Four identical water cylinders work a classroom hydraulic arm: two move it, two are held in the hand. That makes 80,000 a year.

The datum is the bore's axis at the middle of the mounting flange.
- The piston's discs are 9.8 mm across and its seal suits a 10 mm bore; it sweeps 4.5 mL.
- The barrel pivots on a line 11.25 mm to one side of the axis, between two strips 30 mm apart. Their holes are 4.8 mm over the teeth and 5 mm deep.
- On another joint one pivot must snap behind teeth 5 mm deep.
- #10 screws join flanges at ±11.25 × ±7.5 mm.
- A #6 screw, with a head 8.1 mm across, must stop the piston.
- The outlet takes vinyl tube of 3.2 mm bore and 4.8 mm outside, which must not blow off.
- Pressure reaches 3 bar.
- Tools open and shut in a straight line.

Everything is drawn along the bore, so a straight tool can make it. Each stop screw hole has a lead-in only where the screw enters: on the nozzle's side of the flange, one would run 0.3 mm under the barrel's wall. The mould parts through two pegs on the flange's sides. PP suits water and lets pupils see it. The 10 mm bore comes off a polished core without taper, so the seal is squeezed alike all along; only the outside is drafted. That thins the wall from 1.5 to 0.8 mm, where 3 bar gives 0.3 × 5 / 0.8 = 1.9 MPa.

The flange is 29.6 mm wide, 0.4 mm less than the gap between the strips. It is cored out to thin walls, and on each side of the bore a rib of 1.3 mm joins the stop screw's boss to its neighbours: PP would sink at a solid block 5 mm wide. Its pegs are 4.6 mm, with 0.2 mm of play in the teeth, and a bead of two lobes, 5 mm over, begins 5.1 mm out and snaps behind them.

The stop screw's hole lies 8 mm from the axis, so the head stands 1 mm into the bore.

The nozzle is 4.2 mm and stretches the tube. In the boss beside it a #4 truss head screw's rim, 6.5 mm across, pinches the tube's wall to 0.4 mm.

The model, in build123d:

```python
"""Barrel."""

from functools import cache
from math import radians, tan
from build123d import *

PITCH = 7.5
TEETH = 8
TOOTH_D = 4.8  # over the tips of the teeth
ROOT_D = 5.4
GROOVE_W = 1.3
MOUTH_D = 6.4
LEAD_IN = 0.8
DRAFT = 0.6
PLAY = 0.1  # between faces that turn on each other
BLOCK_H = 10
BORE = 10  # finished by a polished, parallel core
BARREL_D, BARREL_L = 13, 78.5
BARREL_DRAFT = 0.55  # outside only
END_WALL, END_CONE = 1, 1.6
FLANGE_L, FLANGE_W, FLANGE_T, FLANGE_R = 36, 29.6, 6.5, 3
FLANGE_WALL, FLANGE_WEB = 1.3, 1.6
FLANGE_HOLE_X, FLANGE_HOLE_Y = 1.5 * PITCH, PITCH
FLANGE_BOSS_D = 7.8
STOP_HOLE_X, STOP_HOLE_D, STOP_BOSS_D = 8, 2.8, 6  # for a #6 stop screw, whose head stands 1 into the guide disc's way
PEG_D, PEG_L, PEG_ROOT = 4.6, 6.4, 0.6  # a pivot, with 0.2 of play in the teeth
BEAD_D, BEAD_W, BEAD_RAMP, BEAD_LAND = 5, 2.4, 0.4, 0.1  # two lobes at the peg's tip
NOZZLE_X, NOZZLE_L, NOZZLE_D, NOZZLE_BORE = -2.9, 10.5, 4.2, 2.2  # stretches vinyl tube of 1/8 in bore by 25 to 31%
SHROUD_R, SHROUD_WALL = 2.9, 0.9
BOSS_X, BOSS_L, BOSS_D, PILOT_D = 2.75, 8.5, 5.9, 2.3  # for a #4 tapping screw, whose rim pinches the tube's wall to 0.4 on the nozzle, 2 short of its tip
BEAD_AT = BLOCK_H / 2 + PLAY  # from the flange
BORE_END = BARREL_L - END_WALL  # the tip of its cone
ON_BASE = (Align.CENTER, Align.CENTER, Align.MIN)


def hole_core(section, depth, draft, mouth, throat, lead):
    """What a moulded hole takes out of a wall of that depth: narrowest at the parting, with a lead-in at each end."""
    with BuildPart() as core:
        extrude(Plane.XY.offset(depth / 2) * section, amount=-depth / 2, taper=draft)
        with Locations((0, 0, depth / 2 - lead)):
            Cone(throat / 2, mouth / 2, lead, align=ON_BASE)
        mirror(about=Plane.XY)
    return core.part


@cache
def toothed_hole(depth, draft=0, tooth_d=TOOTH_D, groove_w=GROOVE_W):
    flare = depth / 2 * tan(radians(draft))
    with BuildSketch() as section:
        Circle(tooth_d / 2 + flare)
        with PolarLocations(ROOT_D / 4, TEETH):
            SlotOverall(ROOT_D / 2 + flare, groove_w + flare)
    return hole_core(section.sketch, depth, draft, MOUTH_D, tooth_d - PLAY, LEAD_IN)


@cache
def pilot_hole(d, depth, draft):
    """With a lead-in only at the back, where the screw enters; one in front would run under the barrel's wall."""
    with BuildPart() as core:
        Cone(d / 2, d / 2 + depth / 2 * tan(radians(draft)), depth / 2, align=ON_BASE)
        mirror(about=Plane.XY)
        with Locations((0, 0, -depth / 2)):
            Cone((d + LEAD_IN) / 2, d / 2, LEAD_IN / 2, align=ON_BASE)
    return core.part


def flange_coring():
    """What is cored out of the flange's front, between its rim, bosses and ribs."""
    with BuildSketch(Plane.XY.offset(FLANGE_T / 2)) as pockets:
        Rectangle(FLANGE_L - 2 * FLANGE_WALL, FLANGE_W - 2 * FLANGE_WALL)
        Circle(BARREL_D / 2, mode=Mode.SUBTRACT)
        with GridLocations(2 * FLANGE_HOLE_X, 2 * FLANGE_HOLE_Y, 2, 2):
            Circle(FLANGE_BOSS_D / 2, mode=Mode.SUBTRACT)
        with GridLocations(2 * STOP_HOLE_X, 0, 2, 1):
            Circle(STOP_BOSS_D / 2, mode=Mode.SUBTRACT)
        with GridLocations(STOP_HOLE_X + FLANGE_HOLE_X, 0, 2, 1):  # ribs midway between the bosses' centres, so that they run well into both
            Rectangle(FLANGE_WALL, 2 * FLANGE_HOLE_Y - FLANGE_WALL, mode=Mode.SUBTRACT)
        with GridLocations(2 * FLANGE_HOLE_X, FLANGE_W, 2, 2):
            Rectangle(FLANGE_WALL, FLANGE_W - 2 * FLANGE_HOLE_Y, mode=Mode.SUBTRACT)
        with GridLocations(FLANGE_L, 2 * FLANGE_HOLE_Y, 2, 2):
            Rectangle(FLANGE_L - 2 * FLANGE_HOLE_X, FLANGE_WALL, mode=Mode.SUBTRACT)
        fillet(pockets.vertices(), 0.5)
    return extrude(pockets.sketch, amount=FLANGE_WEB - FLANGE_T, taper=DRAFT)


def bore_core():
    """The mould's polished pin for the bore; its tip forms the nozzle's passage and is steadied in the cavity."""
    mouth, tail = -FLANGE_T / 2, BORE_END - END_CONE
    passage = END_CONE + END_WALL + NOZZLE_L
    with BuildPart() as pin:
        with BuildSketch(Plane.XZ):
            Polygon((0, mouth), ((BORE + LEAD_IN) / 2, mouth), (BORE / 2, mouth + LEAD_IN), (BORE / 2, tail), (0, BORE_END), align=None)
        revolve(axis=Axis.Z)
        with Locations((NOZZLE_X, 0, tail)):
            Cone(NOZZLE_BORE / 2 + passage * tan(radians(DRAFT)), NOZZLE_BORE / 2, passage, align=ON_BASE)
    return pin.part


def peg():
    """Along z from the flange's side; the two lobes of the bead near its tip snap behind the teeth of a hole."""
    shank, bead, end, crest = PEG_D / 2, BEAD_D / 2, PEG_D / 2 - PLAY, BEAD_AT + BEAD_RAMP
    with BuildPart() as part:
        with BuildSketch(Plane.XZ):
            Polygon((0, BEAD_AT), (shank, BEAD_AT), (bead, crest), (bead, crest + BEAD_LAND), (end, PEG_L), (0, PEG_L), align=None)
        revolve(axis=Axis.Z)
        Box(2 * BEAD_D, BEAD_W, PEG_L, align=ON_BASE, mode=Mode.INTERSECT)
        with BuildSketch(Plane.XZ):
            Polygon((0, -PLAY), (shank + PEG_ROOT, -PLAY), (shank, PEG_ROOT - PLAY), (shank, crest + BEAD_LAND), (end, PEG_L), (0, PEG_L), align=None)
        revolve(axis=Axis.Z)
    return part.part


def facing(x, y, z, side):
    """A place whose z points along y (side 1) or -y (-1), and whose x stays x."""
    return Pos(x, y, z) * Rot(-90 * side, 0, 0)


front = FLANGE_T / 2
with BuildPart() as barrel:
    with BuildSketch():
        RectangleRounded(FLANGE_L, FLANGE_W, FLANGE_R)
    extrude(amount=front, both=True, taper=DRAFT)
    add(flange_coring(), mode=Mode.SUBTRACT)
    with Locations(*[facing(-FLANGE_HOLE_X, side * FLANGE_W / 2, 0, side) for side in (1, -1)]):
        add(peg())
    with Locations((0, 0, front)):
        Cone(BARREL_D / 2, BARREL_D / 2 - (BARREL_L - front) * tan(radians(BARREL_DRAFT)), BARREL_L - front, align=ON_BASE)

    # Nozzle in its half shroud, and the boss for the screw that pinches the tube
    with BuildSketch(Plane.XY.offset(BARREL_L)):
        with Locations((NOZZLE_X, 0)):
            Circle(SHROUD_R + SHROUD_WALL)
            Rectangle(BARREL_D, BARREL_D, align=(Align.MAX, Align.CENTER), mode=Mode.SUBTRACT)
            Rectangle(BOSS_X - NOZZLE_X, BOSS_D, align=(Align.MIN, Align.CENTER))
        with Locations((BOSS_X, 0)):
            Circle(BOSS_D / 2)
        with Locations((NOZZLE_X, 0)):
            Circle(SHROUD_R, mode=Mode.SUBTRACT)
    extrude(amount=BOSS_L, taper=DRAFT)
    with Locations((NOZZLE_X, 0, BARREL_L)):
        Cone(NOZZLE_D / 2, NOZZLE_D / 2 - NOZZLE_L * tan(radians(DRAFT)), NOZZLE_L, align=ON_BASE)
    chamfer(barrel.edges().sort_by(Axis.Z)[-1], 0.4)
    with Locations((BOSS_X, 0, BARREL_L)):
        Cone(PILOT_D / 2 - BOSS_L * tan(radians(DRAFT)), PILOT_D / 2, BOSS_L, align=ON_BASE, mode=Mode.SUBTRACT)

    # Bore and passage, and the flange's holes
    add(bore_core(), mode=Mode.SUBTRACT)
    with GridLocations(2 * FLANGE_HOLE_X, 2 * FLANGE_HOLE_Y, 2, 2):
        add(toothed_hole(FLANGE_T), mode=Mode.SUBTRACT)
    with GridLocations(2 * STOP_HOLE_X, 0, 2, 1):
        add(pilot_hole(STOP_HOLE_D, FLANGE_T, DRAFT), mode=Mode.SUBTRACT)

result = barrel.part
```
